- This piece keeps the front edge of a desk from sagging. Drawer openings leave the wooden front apron only a strip 30 mm high, with a quarter-round section of 30 mm radius.
- Datum: middle of the apron's flat inner face, at the underside of the top.
- The strip lies 45 to 75 mm down. The openings run from x = ±25 to ±426; beyond them the apron has its full 75 mm height.
- Four cross rails, 22 mm wide, come to the inner face at x = ±14 and ±437. Their undersides are 45 mm down and need support.
- Corner blocks begin at x = ±467.
- Nothing may show below the apron, 75 mm down.
- Load: 600 N, spread along 1,018 mm; sag 4 mm at most.
- 1,000 a year, indoors.

The wooden strip alone would sag about 17 mm, and there are only 30 mm of height to work in. That calls for steel. A square S235 tube, 25 × 25 × 2 mm, is a stock section and over six times as stiff as the strip. Together they sag about 2 mm. The bending moment of 600 × 1,018 / 8 = 76 Nm puts less than 60 MPa in the tube.

Its top face lies 45 mm down, directly under the cross rails, and its underside stays 5 mm above the apron's lower edge. It is 932 mm long, which leaves 1 mm to each corner block.

Eight 4.5 mm holes go through both walls, for pan-head screws into the apron. Two at each end, at 438 and 458 mm, lie beyond the opening, where the apron has its full height and can take the load. The others, at 100 and 330 mm, tie the strip to the tube. The tube is sawn, drilled and powder-coated.

The model, in CadQuery:

```python
"""Stiffener. The origin is the tube's centre, 12.5 mm behind the apron's inner face and 57.5 mm below the underside of the top; x runs along the apron and z is up."""

import cadquery as cq

width = 1200
overhang = 1
apron_t = 30
leg_r = apron_t
corner_r = leg_r + overhang
leg_x = width / 2 - corner_r
clear_d = 4.5
tenon_to = 102
tube, tube_wall, tube_r, tube_l = 25, 2, 3, 2 * (leg_x - tenon_to - 1)
tube_xs = [side * x for side in (-1, 1) for x in (100, 330, 438, 458)]

tube_screws = (
    cq.Workplane("XZ")
    .pushPoints([(x, 0) for x in tube_xs])
    .circle(clear_d / 2)
    .extrude(tube, both=True)
)

bore = (
    cq.Workplane("XY")
    .box(tube_l, tube - 2 * tube_wall, tube - 2 * tube_wall)
    .edges("|X")
    .fillet(tube_r - tube_wall)
)

stiffener = (
    cq.Workplane("XY")
    .box(tube_l, tube, tube)
    .edges("|X")
    .fillet(tube_r)
    .cut(bore)
    .cut(tube_screws)
)

result = stiffener
```
